- Two of these face each other in a vacuum capacitor, one turned by 180° about the axis. They mesh and slide apart by 16.5 mm, from full overlap to none.
- Needed: at least 55 pF for each millimetre of overlap.
- The gap between facing surfaces is 0.75 mm, for 15 kV at test.
- Each stands on a flat plate in a groove that follows its line and takes in 1.3 mm of its edge.
- From one plate's face, z = 0, the other's lies at z = 19.5 at full mesh. Tips stay 1.5 mm from the opposite plate.
- Room: from 10 to 48 mm radius.
- Brazed and used in vacuum, at 70 A rms and 13.56 MHz.
- 600 a year, at low tooling cost.

One spiral shape serves both sides if each turn leaves room for the other's strip. Electropolishing takes 0.01 mm off each face of the 0.5 mm strip and leaves 0.48 mm, so each half turn grows by 0.48 + 0.75 = 1.23 mm.

Starting at 11 mm radius, 29 half turns end with the outer face at 46.5 mm. They form 56 half-turn gaps of 28.2 mm mean radius, about 5.0 m, and 8.85 × 5.0 / 0.75 = 59 pF/mm. Strip of 1 mm would leave room for fewer turns and only about 40 pF/mm.

The height is 18 mm above the plate, which leaves 1.5 mm at the tips, plus 1.3 mm in the groove: 19.3 mm.

Oxygen-free copper strip is cut to width and rolled to shape. The line is made of plain half circles about two centres, joined by 1 mm straights, so the rolls are set to one radius at a time and no forming die is needed.

CAD program (build123d, mm):

```python
"""Spiral electrode. Here z = 0 is its edge in the groove, 1.3 mm below the plate's face."""

from build123d import *

STRIP_T, STRIP_H, GAP, FIRST_R, HALF_TURNS, STRAIGHT = 0.5, 19.3, 0.75, 11, 29, 1
POLISH = 0.01  # electropolishing takes this off each face of the strip, and leaves the gap at size
STEP = STRIP_T - 2 * POLISH + GAP


def half_turns(first_r):
    """Start, crest and end of each half turn of a two-centre spiral, anticlockwise and outward."""
    for k in range(HALF_TURNS):
        side, r = (-1) ** k, first_r + k * STEP
        yield [(side * (x - STEP / 2), side * (y + STRAIGHT / 2)) for x, y in ((r, 0), (0, r), (-r, 0))]


def spiral_line(first_r, tail):
    """The spiral with a straight tail at each end, and these two ends."""
    arcs = list(half_turns(first_r))
    with BuildLine() as line:
        ends = [Line((x, y - tail), (x, y)) @ 0 for x, y in (arcs[0][0], arcs[-1][2])]
        for arc in arcs:
            ThreePointArc(*arc)
        for before, after in zip(arcs, arcs[1:]):
            Line(before[2], after[0])
    return line.wire(), ends


sides, ends = zip(*[spiral_line(FIRST_R + side * STRIP_T / 2, STRAIGHT) for side in (-1, 1)])
with BuildPart() as p:
    with BuildSketch():
        with BuildLine():
            add(sides)
            for a, b in zip(*ends):
                Line(a, b)
        make_face()
    extrude(amount=STRIP_H, dir=(0, 0, 1))

result = p.part
```
